This is a round indoor robot's lower cover, 300 a year, often rammed into door frames and wiped down. From floor and centre line, it spans 40 to 222 mm up within 255 mm radius, clears plates of 242 mm radius at 48 mm and 240 mm at 200 mm (cut off 233 mm behind), and rests on six M4 supports at (±158, -170), (±210, 45) and (±108, 182), front negative. Its top lets through a 66 mm scanner at (0, -192), 16 mm posts at (±60, -70) and (±155, 105), a 34 by 42 mm contactor at (-44, -20) and a control panel 104 mm wide with its face 212 mm behind, with cables. In front, three receivers need 9 mm holes 28 mm apart, 197 mm up, and a lamp 3 mm at 170; behind, at 115 mm, two 9 mm holes, 28 mm either side of the centre line, flank a 14 mm one, a contact block 92 mm wide reaches 74 mm up, and a palm must reach a stop button 242 mm up.

A one-piece shell 500 mm across at 300 a year suits thermoforming: one hollow tool, and routing for every opening. ABS takes knocks and wiping.

The side is 250 mm in radius at the rim and tapers by 1 degree so that it leaves the tool. With a mean wall of 2.95 mm it clears the lower plate by about 5 mm and the upper one by about 4. A 6 mm sheet is blown and plugged into the tool to keep that wall over the deep side; corners still come out thinner, so the top edge has a 4 mm radius.

The top stays on as a floor, which stiffens the shell and rests on the six supports. One large opening in it passes all the posts and cables, the contactor and the control panel, and a separate 67.5 mm hole fits closely round the scanner.

At the rear a hollow of 65 mm radius cuts into the top edge and gives the palm room. A notch 96 mm wide and 77 mm up clears the contact block. The front edge has a shallow scoop, and the receiver holes open in its lower border.

The model, in CadQuery:

```python
"""Drum."""

from math import cos, radians, sin, tan
import cadquery as cq


def both(*points):
    """Each point and its mirror image across the centre line."""
    return [(side * p[0], *p[1:]) for p in points for side in (1, -1)]


def around(r, angles):
    """Points on a circle, by their angle from the front."""
    return [(r * sin(radians(a)), -r * cos(radians(a))) for a in angles]


def whole(*half):
    """An outline from its half on +x."""
    return [*half, *((-p[0], *p[1:]) for p in reversed(half) if p[0])]


clear = {3: 3.4, 4: 4.5, 5: 5.5, 6: 6.6, 8: 9, 10: 10.5}
body_r = 250
skirt_z = 40
slot_z = 222
drum_wall = 2.95
cover_edge_r = 4
drum_inner_r = 1.8
drum_draft = 1
scoop_arc = [(-250.5, 188), (-243, 203), (-238, 223)]
port_d, port_pitch, port_z = 9, 28, 197
port_xs = [-port_pitch, 0, port_pitch]
lamp_hole_d, lamp_z = 3, 170
dock_z = 115
range_hole_d = 14
neck_back_y = 223
recess_y, recess_r = 226, 65  # a hollow in the top edge lets a palm reach the stop button
well = whole((0, -122, 30), (185, 1, 15), (175, 142, 15), (62, 163, 12), (62, neck_back_y - 7, 9))
cover_screw_r, front_screw_angle = 232, 43
floor_screws = around(cover_screw_r, (front_screw_angle, -front_screw_angle))
neck_screws = both((210, 45), (108, 182))
lidar_y = -192
lidar_hole_d = 67.5
base_z = 43
base_t = 5
base_top = base_z + base_t
control_z = 242
carrier_size = (92, 22, 26)
contact_notch_w, contact_notch_z = carrier_size[0] + 4, base_top + carrier_size[2] + 3


def drum_r(z):
    return body_r - (z - skirt_z) * tan(radians(drum_draft))


def rear_recess(wall):
    """The hollow round the stop button"""
    return (
        cq.Workplane("YZ", origin=(-body_r / 2, recess_y + recess_r, control_z))
        .circle(recess_r + wall)
        .extrude(body_r)
    )


def drum_form(wall=0, beyond=0):
    """The drum's outside, or the room inside its wall, carried on beyond the rim."""
    foot, crown = skirt_z - beyond, slot_z - wall
    arc = [(y + 1.05 * wall, z) for y, z in scoop_arc]
    scoop = (
        cq.Workplane("YZ", origin=(-body_r / 2, 0, 0))
        .moveTo(*arc[0])
        .threePointArc(arc[1], arc[2])
        .lineTo(arc[0][0], arc[2][1])
        .close()
        .extrude(body_r)
    )
    return (
        cq.Workplane("XZ")
        .polyline([(0, foot), (drum_r(foot) - wall, foot), (drum_r(crown) - wall, crown), (0, crown)])
        .close()
        .revolve(360, (0, 0, 0), (0, 1, 0))
        .cut(scoop)
        .cut(rear_recess(wall))
        .faces(">Z")
        .edges()
        .fillet(drum_inner_r if wall else cover_edge_r)
    )


well_cut = (
    cq.Workplane("XY", origin=(0, 0, slot_z))
    .polyline([(x, y) for x, y, r in well])
    .close()
    .extrude(-2 * drum_wall)
)
for x, y, r in well:
    corner = cq.selectors.NearestToPointSelector((x, y, slot_z - drum_wall))
    well_cut = well_cut.edges("|Z").edges(corner).fillet(r)

top = cq.Workplane("XY", origin=(0, 0, slot_z))
front = cq.Workplane("XZ", origin=(0, -body_r, 0))
back = cq.Workplane("XZ", origin=(0, body_r, 0))

drum = (
    drum_form()
    .cut(drum_form(drum_wall, 1))
    .cut(well_cut)
    .cut(top.center(0, lidar_y).circle(lidar_hole_d / 2).extrude(-2 * drum_wall))
    .cut(top.pushPoints(floor_screws + neck_screws).circle(clear[4] / 2).extrude(-2 * drum_wall))
    .cut(front.pushPoints([(x, port_z) for x in port_xs]).circle(port_d / 2).extrude(-15))
    .cut(front.center(0, lamp_z).circle(lamp_hole_d / 2).extrude(-15))
    .cut(back.pushPoints(both((port_pitch, dock_z))).circle(port_d / 2).extrude(15))
    .cut(back.center(0, dock_z).circle(range_hole_d / 2).extrude(15))
)

# for the charging contacts
contact_notch = cq.Workplane("XY", origin=(0, body_r, 0)).box(
    contact_notch_w, 30, contact_notch_z, centered=(True, True, False)
)
drum = drum.cut(contact_notch)

result = drum
```
